At the end of a light robot arm a small servo swings a suction head up and down. The head hangs in a fork; this is the side that the servo drives. Three a year, used outdoors.

Origin on the swing axis, x toward the head:
- Servo horn: 26 mm across, with a 5.96 mm pilot 2 mm long and four M2.5 threads, 7 deep, on a 14 mm circle at 45 degrees.
- Cross block that carries the head: x 34 to 42, 35 wide, standing 1 mm past the horn's face. M3 threads at x 38, y ±10.5.
- The head's position comes from this side, as the opposite one follows a bearing.
- Servo torque: 2 N m steady, 6 peak. A hand caught under the head pushes with 110 N along x.
- Every gram here hangs at the arm's full reach.

Low weight and a true position are what count, so this is a 4 mm plate of 6061, milled and anodised black.

A reamed 6 mm bore centres it on the horn's pilot. The horn has no pin, so four M2.5 screws pass on the torque: at 6 N m on a 14 mm circle each takes about 214 N, which such a screw bears even without friction. The plate's angle on the horn, though, is held by friction alone: the 2.9 mm holes let it turn 1.6 degrees either way, which is 5 mm at the suction pad, 178 mm from the axis. So the zero of the servo's absolute encoder is set with the head fitted and these screws tight. Screws of class 8.8 at 1.5 kN each, with a friction coefficient of 0.15, hold 6.3 N m. That is barely over the peak, so the zero is checked again after a hard knock.

At the other end a step 1 mm deep receives the cross block, with 0.05 mm of room at its wall. The head's distance, and its angle to the plate, are therefore set by a machined edge; sideways the two 3.4 mm holes leave 0.2 mm of play either way.

Under the step 3 mm remain. Across the two holes, 6 N m in the plate's plane gives about 12 MPa, and the 110 N push about 1. The plate could be thinner still, but the step needs something left beneath it for the screw heads.

The round end has a radius of 18 mm and runs almost straight into the 35 mm block.

CAD program (build123d, mm):

```python
"""Swing horn plate."""

import math
from build123d import *

RIGHT, LEFT = -1, 1
SIDES = (RIGHT, LEFT)
Z = Vector(0, 0, 1)
CLEAR = {2.5: 2.9, 3: 3.4, 4: 4.5, 5: 5.5, 6: 6.6, 8: 9}  # ISO 273 medium
LEAD_IN = 0.5
REBATE = 1
HORN_ROOM = 0.05
WEB_SCREW_INSET = 7
HORN_PCD = 14
HORN_PILOT_D = 6
SWING_R = 18
SWING_REACH = 34
SWING_WEB_T = 8
SWING_HORN_T = 4
STEM_W = 35


def seated(at, z=Z, x=None):
    """A place whose z axis points along z."""
    return Plane(origin=at, z_dir=z, x_dir=x).location


def circle_of(pcd, count, start=0):
    return [(round(pcd / 2 * math.cos(a), 4), round(pcd / 2 * math.sin(a), 4)) for a in (math.radians(start + k * 360 / count) for k in range(count))]


def span(x0, x1, y0, y1, z0, z1, mode=Mode.ADD):
    """A box between two corners."""
    with Locations(((x0 + x1) / 2, (y0 + y1) / 2, (z0 + z1) / 2)):
        Box(abs(x1 - x0), abs(y1 - y0), abs(z1 - z0), mode=mode)


def rod(at, along, d, length, mode=Mode.ADD):
    with Locations(seated(at, along)):
        Cylinder(d / 2, length, align=(Align.CENTER, Align.CENTER, Align.MIN), mode=mode)


def hole(at, along, d, depth):
    rod(at, along, d, depth, Mode.SUBTRACT)


def seat(at, along, d, depth):
    """A fitting bore with its lead-in."""
    hole(at, along, d, depth)
    with Locations(seated(at, along)):
        Cone(d / 2 + LEAD_IN, d / 2, LEAD_IN, align=(Align.CENTER, Align.CENTER, Align.MIN), mode=Mode.SUBTRACT)


def pierce(points, d):
    """Round holes in the sketch that is being drawn."""
    with Locations(*points):
        Circle(d / 2, mode=Mode.SUBTRACT)


def web_screws(width):
    return [s * (width / 2 - WEB_SCREW_INSET) for s in SIDES]


def fork_plate(radius, reach, web_t, width, thickness, screw, room):
    """The blank of a fork's plate, rebated on its inner (upper) face for the web."""
    end = reach + web_t
    with BuildPart() as plate:
        with BuildSketch() as plan:
            Circle(radius)
            Polygon((0, -radius), (reach - 6, -width / 2), (end, -width / 2), (end, width / 2), (reach - 6, width / 2), (0, radius), align=None)
            fillet(plan.vertices().group_by(Axis.X)[-1], 1.5)
            pierce([(reach + web_t / 2, y) for y in web_screws(width)], CLEAR[screw])
        extrude(amount=thickness)
        span(reach - room, end, -width, width, thickness - REBATE, thickness, Mode.SUBTRACT)
    return plate.part


with BuildPart() as plate:
    add(fork_plate(SWING_R, SWING_REACH, SWING_WEB_T, STEM_W, SWING_HORN_T, 3, HORN_ROOM))
    seat((0, 0, SWING_HORN_T), -Z, HORN_PILOT_D, SWING_HORN_T)
    for at in circle_of(HORN_PCD, 4, 45):
        hole(at, Z, CLEAR[2.5], SWING_HORN_T)

result = plate.part
```
